Left wall of a small drawer that hangs on a runner. Datum: the wall's front end, lower edge and inner face.

- Drawer front: a tongue 5 mm thick, 5 to 10 mm behind the datum, reaches 3 mm into you. It pulls with up to 100 N.
- Drawer back: 16 mm thick, centred 265 mm behind, height 14 to 80, also reaching 3 mm in.
- Drawer bottom: 4 mm plywood, underside at height 10, reaching 4.5 mm in. It slides in from the rear.
- Runner on the cabinet wall: 280 mm long from the datum, height 53 to 71, its face 7.7 mm outward of your inner face. Cabinet wall: 15.7 mm outward.
- Above, a rail at height 84; behind, a panel at 288 mm.

The drawer travels 170 mm forward. Open, the runner's nose bears 20 N. Sideways play should be under 1 mm either way. 2,000 a year.

I saw it from planed acacia strip, grain lengthwise: 285 x 80 x 12 mm. That clears the rail by 4 mm and the rear panel by 3 mm.

The outer groove is 18.5 mm high and 5 mm deep, and is waxed. Its upper wall rests on the runner, and its lower wall has 0.5 mm of play, so it holds the rear down when the drawer is open. The floor stands 0.7 mm off the runner and guides the drawer sideways. At full travel 115 mm of the groove still overlaps the runner.

Inside, two cross housings 3 mm deep take the tongue and the drawer back, with 0.2 mm of play. Where they pass behind the runner groove, 4 mm of wood is left, which is why they are no deeper. The groove for the bottom is 4.5 mm high and 5 mm deep, and runs out at the rear. Two 1.1 mm pilots take pins into the drawer back, below the runner groove.

CAD program (OpenSCAD, mm):

```openscad
// Left drawer side. Inner face on z = 0, front end on x = 0, lower edge on y = 0.

$fn = 96;

T = 16; // panels, and the fronts and backs of the drawers
FIT = 0.2; // play of a board in its housing
PLAY = 0.5; // play of what slides or floats
PIN_PILOT = 1.1;
LIP = 6; // what the rebates leave of the front; it closes on the runners' noses
RUNNER_H = 18;
RUNNER_Z = 62; // middle; above the knob, so that the pull lifts the open drawer
BOX_T = 12;
BOX_H = 80;
BOX_L = 285;
GROOVE = 5; // depth of the grooves for runners and drawer bottom
BOX_HOUSING = 3; // depth of the housings in the sides
TONGUE = 5; // the front's tongues, which lock into them
BASE_T = 4;
BASE_Z = 10;
REAR_AT = 265; // middle of the drawer back, along the sides
BOX_HOUSINGS = [[T - LIP - TONGUE / 2, TONGUE + FIT], [REAR_AT, T + FIT]]; // middle and width, for front and back
PINS = [for (up = [24, 44]) [REAR_AT, up]]; // on a drawer side

eps = 0.01;

module side() {
    difference() {
        translate([0, 0, -BOX_T])
            cube([BOX_L, BOX_H, BOX_T]);

        // groove for the drawer bottom
        translate([-eps, BASE_Z - PLAY, -GROOVE])
            cube([BOX_L + 2 * eps, BASE_T + PLAY, GROOVE + eps]);

        for (housing = BOX_HOUSINGS)
            translate([housing[0] - housing[1] / 2, -eps, -BOX_HOUSING])
                cube([housing[1], BOX_H + 2 * eps, BOX_HOUSING + eps]);

        // waxed groove; its upper wall rides on the runner
        translate([-eps, RUNNER_Z - RUNNER_H / 2 - PLAY, -BOX_T - eps])
            cube([BOX_L + 2 * eps, RUNNER_H + PLAY, GROOVE + eps]);

        for (pin = PINS)
            translate([pin[0], pin[1], -BOX_T - eps])
                cylinder(d = PIN_PILOT, h = BOX_T + 2 * eps);
    }
}

side();
```
